The hollow shaft of a robot joint's motor drives a reducer at up to 2,525 rpm, while a 19 mm cable tube turns slowly inside it. Measured from its front end, it carries a wave generator (30 mm bore, 0 to 4.5 mm, six M2.5 screws on a 25 mm circle into the end), a seal lip on 30 mm (20 to 24), a 30 × 42 × 7 bearing (26.5 to 33.5), a magnet rotor with 30 mm bore (39.5 to 61.5), a 25 × 37 × 7 bearing (67.5 to 74.5) and a brake hub with 25 mm bore (77.2 to 87.5), whose M3 set screw sits at 79.6. The rear bearing holds the shaft against 164 N both ways; the brake can load it with 2.8 N·m. The yearly need is 1,600.

The cable tube decides the bore: 20 mm leaves 0.5 mm a side. With the bearings given, the wall is 2.15 mm thick under the clip groove. There 2.8 N·m gives about 2 MPa in shear, so wear chooses the steel, not strength. The seal lip runs at 4 m/s, and 42CrMo4 can be induction hardened on that track.

The shaft is turned and its journals are ground 0.008 mm over nominal for a light press. A grinding wheel can't leave a sharp corner at a shoulder, and the bearings clear a radius of 0.3 mm at most. So each journal has a relief 1 mm wide and 0.2 mm deep against its shoulder, at 32.5 to 33.5 and 67.5 to 68.5 mm. That leaves each bearing about 6 mm of ground seat.

A 33 mm collar between 33.5 and 39.5 mm stops the front bearing on one side and the magnet rotor on the other. The magnet seat is 29.96 mm, which leaves room for adhesive. It slides on over the smaller rear end.

The rear bearing sits between a 27 mm shoulder and a spiral ring in a groove, so it takes thrust both ways. A flat 0.4 mm deep receives the set screw and keeps its burr off the hub's bore.

CAD program (CadQuery, mm):

```python
"""Large rotor shaft. Its front end, from which the brief measures, lies at z = -53.5, and its rear end at z = 34."""

import cadquery as cq

FIT = 0.02
JOURNAL = 0.004
UNDERCUT_W, UNDERCUT_DEPTH = 1, 0.2  # relief for the grinding wheel, against each journal's shoulder
SPLINE_AT = 3
CAM_AT = 6.5
CAM_T = 3
FRONT_WALL, PLATE_T = 8, 5
SHAFT_TAIL = 11
CLIP_T = 0.5
GROOVE_W = 0.6
GROOVE_DEPTH = 0.35
SET_SCREW_AT = 3.1
FLAT_DEPTH = 0.4
FLAT_W = 6
front_bearing, rear_bearing = (30, 42, 7), (25, 37, 7)
shaft_bore, rotor_bore = 20, 30
cam_screw, cam_screws, cam_circle = 2.5, 6, 12.5

# Sizes of the joint that the shaft sits in; z runs along the shaft toward its rear end. Circles are radii.
nose = 63
spline_w, roller_w, brim_t = 10, 18, 3
stack, winding = 22, 5

spline_z = -nose + SPLINE_AT
inner_z = spline_z + spline_w
outer_z = inner_z + 1
brim_z = outer_z + roller_w
motor_z = brim_z + brim_t
stack_z = motor_z + FRONT_WALL + 1 + winding
plate_spigot = rear_bearing[2] - 3
rear_bearing_z = stack_z + stack + winding + 1
retainer_z = rear_bearing_z + rear_bearing[2]
motor_end = rear_bearing_z + plate_spigot
plate_z = motor_end + PLATE_T
shaft_z = -nose + CAM_AT + CAM_T
shaft_end = plate_z + SHAFT_TAIL

front, rear = (size[0] / 2 + JOURNAL for size in (front_bearing, rear_bearing))
bore, seat = shaft_bore / 2, rotor_bore / 2 - FIT
collar, seat_end = motor_z + FRONT_WALL, stack_z + stack + 1
front_relief, rear_relief = front - UNDERCUT_DEPTH, rear - UNDERCUT_DEPTH

shaft = (
    cq.Workplane("XZ")
    .polyline([
        (bore, shaft_z), (front - 0.3, shaft_z), (front, shaft_z + 0.3),
        (front, collar - UNDERCUT_W), (front_relief, collar - UNDERCUT_W), (front_relief, collar),
        (front + 1.5, collar), (front + 1.5, stack_z), (seat, stack_z), (seat, seat_end),
        (rear + 1, seat_end + 1.5), (rear + 1, rear_bearing_z),
        (rear_relief, rear_bearing_z), (rear_relief, rear_bearing_z + UNDERCUT_W), (rear, rear_bearing_z + UNDERCUT_W),
        (rear, shaft_end - 0.3), (rear - 0.3, shaft_end), (bore, shaft_end),
    ])
    .close()
    .revolve(360, (0, 0), (0, 1))
)

clip_groove = (
    cq.Workplane("XY", origin=(0, 0, retainer_z + CLIP_T - GROOVE_W))
    .circle(rear + 1)
    .circle(rear_bearing[0] / 2 - GROOVE_DEPTH)
    .extrude(GROOVE_W)
)
cam_holes = (
    cq.Workplane("XY", origin=(0, 0, shaft_z))
    .polarArray(cam_circle, 180 / cam_screws, 360, cam_screws)
    .circle(cam_screw / 2)
    .extrude(4)
)
flat = cq.Workplane("XY").box(2, 2 * rear, FLAT_W).translate((FLAT_DEPTH - rear - 1, 0, plate_z + SET_SCREW_AT))

result = shaft.cut(clip_groove).cut(cam_holes).cut(flat)
```
